Two idlers press the lifting belt of a robot's vertical column round its drive pulley. Each one touches the belt's smooth back. The belt is 12 mm wide.

Measured from the idler's axle: the belt's back must leave toward the column 19 mm away. The second idler's axle is 49 mm away, parallel. The drive pulley, with a 28 mm rim, stands 29.5 mm across and 24.5 mm along. The idler turns on two 608 bearings (8 × 22 × 7) with a 1 mm shim between their inner rings. The housing's cheeks are 18 mm and 11 mm from the belt's middle.

Belt tension is 200 N at rest and at most 415 N, with about 109° of wrap, so the bearings see up to 680 N. Belt speed is 0.5 m/s. We build 150 robots a year and need 300 idlers.

The belt's back sets the diameter: 38 mm, plain, with no teeth to cut. That makes it a simple turned piece in 6061.

A 1 mm flange on each side, 41 mm across, holds the belt, with 13 mm between them for its 12 mm. Two such rims 49 mm apart still leave 8 mm, and the drive pulley's rim is nearly 4 mm away.

The two bearings and their shim make a stack of 15 mm, so the wheel is 15 mm wide and the belt runs over the middle of the pair. Each bearing sits 7 mm deep with a light press of 0.012 mm. The rib left between the seats is 1 mm thick, like the shim, and touches only the outer millimetre of each bearing, so it can't rub on the inner rings. Some 8 mm of rim lies over the bearings, ample for 680 N.

The part in build123d (millimetres):

```python
"""Z idler."""

from collections import namedtuple
from functools import cache
from build123d import *

LEAD_IN = 0.4
LIGHT_PRESS = 0.012
Bearing = namedtuple("Bearing", "bore ring outside width")
B608 = Bearing(8, 12.5, 22, 7)
FLANGE_T = 1


def bearing_floor(bearing):
    """From an idler's middle to the floor of each bearing seat."""
    return IDLER_W / 2 - bearing.width


IDLER_W = 15
IDLER_LAND = 1
Z_IDLER_D = 38
Z_IDLER_FLANGE = 41


def outline(*corners):
    """A polygon; a third number rounds that corner."""
    with BuildSketch() as sketch:
        with BuildLine():
            Polyline(*[corner[:2] for corner in corners], close=True)
        make_face()
        for u, v, radius in (corner for corner in corners if len(corner) == 3):
            fillet(sketch.vertices().sort_by_distance((u, v, 0))[0], radius)
    return sketch.sketch


def half_section(*corners):
    """(radius, z) corners of a turned piece."""
    return Plane.XZ * outline(*corners)


def idler_blank(bearing, *rim):
    """A wheel with a bearing seat in each face; rim is its outside from the top down."""
    seat, face, floor = (bearing.outside - LIGHT_PRESS) / 2, IDLER_W / 2, bearing_floor(bearing)
    half = [(seat + LEAD_IN, face), (seat, face - LEAD_IN), (seat, floor), (bearing.outside / 2 - IDLER_LAND, floor)]
    revolve(half_section(*rim, *[(r, -z) for r, z in half], *half[::-1]), Axis.Z)


@cache
def make_z_idler():
    half = [(Z_IDLER_FLANGE / 2, IDLER_W / 2), (Z_IDLER_FLANGE / 2, IDLER_W / 2 - FLANGE_T), (Z_IDLER_D / 2, IDLER_W / 2 - FLANGE_T)]
    with BuildPart() as part:
        idler_blank(B608, *half, *[(r, -z) for r, z in half[::-1]])
    return part.part


result = make_z_idler()
```
